Design the stall for the index finger of a sensor glove. Lengths run along the finger from the knuckle.

The finger's root piece, 21 mm across outside, ends on a slant, at 22.4 mm on the back of the finger and 25.6 on the pad side, and must be lapped by 5 mm or more all round. An elastic band covers the stall up to 28 mm and another from 35 to 53; both are made for 22 mm across. The middle joint, at 33, bends 100°.

A touch pad, 18 mm in diameter, is strapped against the finger's pad side, centred at 78. Its 4.5 mm button presses on the finger through the stall, by 2.5 mm and with 4.1 N at most. The fingertip there is about 17 wide and 15 deep, and ends near 90. The skin sweats. Yearly need: 20.

The cloth must stretch over the joint and let a button be felt through it, so I use white stretch cloth of only 0.5 mm. Front and back are laser cut, sewn together round the tip and set with steam on a last.

The stall starts at 17 mm, hidden under the lower band. It laps the root by 8.6 mm on the pad side and by 5.4 on the back, where a start at 18 mm would give only 4.4, 0.6 too little. Up to 53 mm it is a plain round, 22 mm outside and 21 inside, so that root and bands fit.

From there it narrows to 18 wide and 16 deep at 73 mm, and holds that section to 83. The touch pad is centred on this straight stretch and doesn't tilt. The pad side lies 7.5 mm from the finger's axis, the back 8.5. A rounded end closes the stall at 91 mm.

The model, in CadQuery:

```python
"""Index stall."""

import math
import cadquery as cq

CLOTH = 0.5
FINGERS = {
    "Index": dict(radius=11, band=18, upper=35, seam=17),  # seam: where the stall starts, to lap the root by 5.4 on the back
    "Middle": dict(radius=10.5, band=18, upper=41, seam=21),
    "Ring": dict(radius=9.5, band=17, upper=40, seam=20),
    "Little": dict(radius=8.5, band=8.5, upper=36, seam=20),
}
STALLS = {
    "Index": ([(58, 10.9, -10.8, 11), (64, 10.2, -9.2, 10.2), (68, 9.5, -7.5, 9.3), (73, 9, -7.5, 8.5), (83, 9, -7.5, 8.5)], 91),
    "Middle": ([(66, 10.3, -10.2, 10.4), (74, 10.1, -9.2, 10.2), (78, 9.5, -7.5, 9.3), (83, 9, -7.5, 8.5), (93, 9, -7.5, 8.5), (98, 8.6, -7.5, 8.5), (107, 8.2, -7.5, 8.3)], 115),
    "Ring": ([(62, 9.4, -9.4, 9.4), (70, 9.2, -9.2, 9), (79, 8.6, -8.4, 8.2)], 90),
    "Little": ([(48, 8.5, -8.5, 8.5), (56, 8.1, -8, 8), (66, 7.8, -7.6, 7.4)], 76),
    "Thumb": ([(13, 13.2, -12.3, 13.8), (20, 12, -7, 14.4), (26, 11, -3.8, 14.6), (30, 10.4, -0.5, 14.5), (34, 10, -0.5, 14.1), (44, 10, -0.5, 14.1)], 54),
}
THUMB_RADIUS, THUMB_BAND, THUMB_SEAM = 13.5, 20, -5


def row_at(rows, z):
    """The row at z, on curves that pass through the given rows and never overshoot them."""
    k = next((k for k in range(len(rows) - 1) if z <= rows[k + 1][0]), len(rows) - 2)
    h, out = rows[k + 1][0] - rows[k][0], []
    t = (z - rows[k][0]) / h
    for column in range(len(rows[0])):
        rates = [(b[column] - a[column]) / (b[0] - a[0]) for a, b in zip(rows, rows[1:])]
        p, q = [rates[0], *(2 * a * b / (a + b) if a * b > 0 else 0 for a, b in zip(rates, rates[1:])), rates[-1]][k:k + 2]
        out.append((1 - t) ** 2 * ((1 + 2 * t) * rows[k][column] + t * h * p) + t * t * ((3 - 2 * t) * rows[k + 1][column] + (t - 1) * h * q))
    return out


def eased(rows, step):
    """Rows at even steps: a loft through uneven sections bulges."""
    count = round((rows[-1][0] - rows[0][0]) / step)
    return [row_at(rows, rows[0][0] + (rows[-1][0] - rows[0][0]) * k / count) for k in range(count + 1)]


def rays(count):
    return [cq.Vector(math.cos(math.tau * k / count), math.sin(math.tau * k / count), 0) for k in range(count)]


def ring(z, x0, x1, y0, y1, front=2.0, back=None, count=24):
    """An oval at height z. Fullness 2 is an ellipse, 4 nearly a rounded box; front is the palm side."""
    a, b, points = (x1 - x0) / 2, (y1 - y0) / 2, []
    for ray in rays(count):
        n = back if back and ray.y > 0 else front
        r = (abs(ray.x) ** n + abs(ray.y) ** n) ** (-1 / n)
        points.append(cq.Vector(x0 + a + a * r * ray.x, y0 + b + b * r * ray.y, z))
    return points


def hoops(rings):
    return [cq.Wire.assembleEdges([cq.Edge.makeSpline(r, periodic=True, parameters=list(range(len(r) + 1)))]) for r in rings]


def skin(outer, inner):
    """A wall between two lofts, open at the first ring, and closed at the last where the inner loft stops short."""
    return cq.Workplane(obj=cq.Solid.makeLoft(hoops(outer))).cut(cq.Workplane(obj=cq.Solid.makeLoft(hoops(inner))))


def stall_rings(name, wall=0.0):
    rows, tip = STALLS[name]
    radius, width = band_size(name)
    start, band_top = (THUMB_SEAM, width / 2) if name == "Thumb" else (FINGERS[name]["seam"], FINGERS[name]["upper"] + width)
    rows = [(z, radius, -radius, radius) for z in (start, band_top)] + rows
    rings = [ring(z, wall - w, w - wall, y0 + wall, y1 - wall) for z, w, y0, y1 in eased(rows, 1.8)]
    z, w, y0, y1 = rows[-1]
    for angle in range(12, 90, 12):
        c, s = math.cos(math.radians(angle)), math.sin(math.radians(angle))
        a, b = (w - wall) * c, ((y1 - y0) / 2 - wall) * c
        rings.append(ring(z + (tip - wall - z) * s, -a, a, (y0 + y1) / 2 - b, (y0 + y1) / 2 + b))
    return rings


def band_size(name):
    return (THUMB_RADIUS, THUMB_BAND) if name == "Thumb" else (FINGERS[name]["radius"], FINGERS[name]["band"])


name = "Index"

result = skin(stall_rings(name), stall_rings(name, CLOTH))
```
